- Body of a small air clamp that holds the edge of a warm plastic moulding between two rubber pads. It is both the cylinder and the fixed jaw.
- Datum: the cylinder's axis, with z = 0 at the foot.
- End cap: M16 x 1 thread up to z = 5.5, then a 13.9 mm spigot with an O-ring up to z = 12.
- Piston 13.9 mm across and 6.5 mm long, stroke 11.1 mm, with a 7.9 mm rod. The return spring is 13.2 mm across and fills z = 18.5 to 46 at rest.
- Finger 14 mm thick, on a 3 mm pin at x = −6.25, z = 59. It closes toward −x. When it is open, its 3 mm drive pin lies at x = −1.2, z = 53.4, and must be pressed in after the finger is in place.
- The finger's pad closes level at z = 56 on a 2.5 mm wall. The fixed pad is 18 x 20 x 6 mm, centred at x = −23.
- No metal may touch the moulding.
- Air at 6 bar, peaks of 8; 22 N at the pads.
- 540 a year.

Cylinder, finger bearing and fixed jaw must stay in line, so I mill them as one piece of 6061. The body is 20 mm square and 64 mm high. Round the 14 mm bore it keeps 3 mm of wall, where 8 bar causes only 0.8 x 14 / (2 x 3) = 1.9 MPa.

The closed pad lies at z = 56. Less 2.5 mm of moulding and 6 mm of rubber, the anvil's face comes at 47.5. The anvil ends at x = −31, 1 mm short of the pad, and is as wide as the pad, so rubber covers it. It thickens from 3 mm at the tip toward the body.

A 14.2 mm slot takes the finger and leaves 2.9 mm cheeks for the pivot pin. The 3.4 mm hole across them lets the drive pin in. A 1.5 mm vent at z = 43 empties the spring's room as the piston rises.

The model, in CadQuery:

```python
"""Clamp body."""

import math
import cadquery as cq

LEAD_IN = 0.5
CLEAR = {3: 3.4, 4: 4.5, 5: 5.5, 6: 6.6}
BORE = 14
PIN_PRESS = 2.98
PIN_LEAD = 0.3
CLAMP_W = 20
CLAMP_H = 64
CLAMP_CHEEK = 8
ANVIL_TIP, ANVIL_T, ANVIL_FOOT = 31, 3, 36
CLAMP_BORE_L = 46
ROD_HOLE = 8
VENT_D = 1.5
VENT_Z = 43
CAP_THREAD = 16
CAP_PITCH = 1
CAP_SEAT_L = 7.5
CAP_TAP_L = 6
FINGER_SLOT, FINGER_FLOOR, FINGER_PIVOT_X, FINGER_PIVOT_Z = 14.2, 49, -6.25, 59
FINGER_FACE = 3
CRANK = 7.5
MOULDING_WALL = 2.5
FINGER_SWING = 96
PAD_T = 6
ANVIL_Z = FINGER_PIVOT_Z + FINGER_FACE - 2 * PAD_T - MOULDING_WALL


def polar(radius, angle):
    return radius * math.cos(math.radians(angle)), radius * math.sin(math.radians(angle))


CRANK_PIN = polar(CRANK, -FINGER_SWING / 2)
DRIVE_PIN_X, DRIVE_PIN_Z = FINGER_PIVOT_X + CRANK_PIN[0], FINGER_PIVOT_Z + CRANK_PIN[1]

half = CLAMP_W / 2

# a third number rounds that corner
clamp_outline = [(-half, 0), (half, 0), (half, CLAMP_H - CLAMP_CHEEK, 4), (half - CLAMP_CHEEK, CLAMP_H, 4), (-half, CLAMP_H, 4), (-half, ANVIL_Z, 3.2),
                 (-ANVIL_TIP, ANVIL_Z), (-ANVIL_TIP, ANVIL_Z - ANVIL_T, 2), (-half, ANVIL_FOOT, 6)]
body = cq.Workplane("XZ").polyline([p[:2] for p in clamp_outline]).close().extrude(half, both=True)
for x, z, radius in (p for p in clamp_outline if len(p) == 3):
    body = body.edges(cq.selectors.NearestToPointSelector((x, 0, z))).fillet(radius)

finger_slot = (
    cq.Workplane("XY", origin=(0, 0, FINGER_FLOOR))
    .box(2 * CLAMP_W, FINGER_SLOT, CLAMP_H, centered=(True, True, False))
)

# cap thread, cap seat, bore with its lead-in, and rod hole
bore = (
    cq.Workplane("XZ")
    .polyline([
        (0, 0),
        (CAP_THREAD / 2, 0),
        (CAP_THREAD / 2, CAP_TAP_L),
        ((CAP_THREAD - CAP_PITCH) / 2, CAP_TAP_L),
        (BORE / 2 + LEAD_IN, CAP_SEAT_L),
        (BORE / 2, CAP_SEAT_L + LEAD_IN),
        (BORE / 2, CLAMP_BORE_L),
        (ROD_HOLE / 2, CLAMP_BORE_L),
        (ROD_HOLE / 2, CLAMP_H - CLAMP_CHEEK),
        (0, CLAMP_H - CLAMP_CHEEK),
    ])
    .close()
    .revolve(360, (0, 0), (0, 1))
)

side = cq.Workplane("XZ", origin=(0, -half, 0))
vent = side.center(0, VENT_Z).circle(VENT_D / 2).extrude(-half)
pivot = side.center(FINGER_PIVOT_X, FINGER_PIVOT_Z).circle(PIN_PRESS / 2).extrude(-CLAMP_W)
pivot_lead = cq.Solid.makeCone(
    PIN_PRESS / 2 + PIN_LEAD, PIN_PRESS / 2, PIN_LEAD,
    cq.Vector(FINGER_PIVOT_X, -half, FINGER_PIVOT_Z), cq.Vector(0, 1, 0),
)
# the drive pin is pressed in through here
drive = side.center(DRIVE_PIN_X, DRIVE_PIN_Z).circle(CLEAR[3] / 2).extrude(-CLAMP_W)

result = (
    body.cut(finger_slot)
    .cut(bore)
    .cut(vent)
    .cut(pivot)
    .cut(cq.Workplane(obj=pivot_lead))
    .cut(drive)
)
```
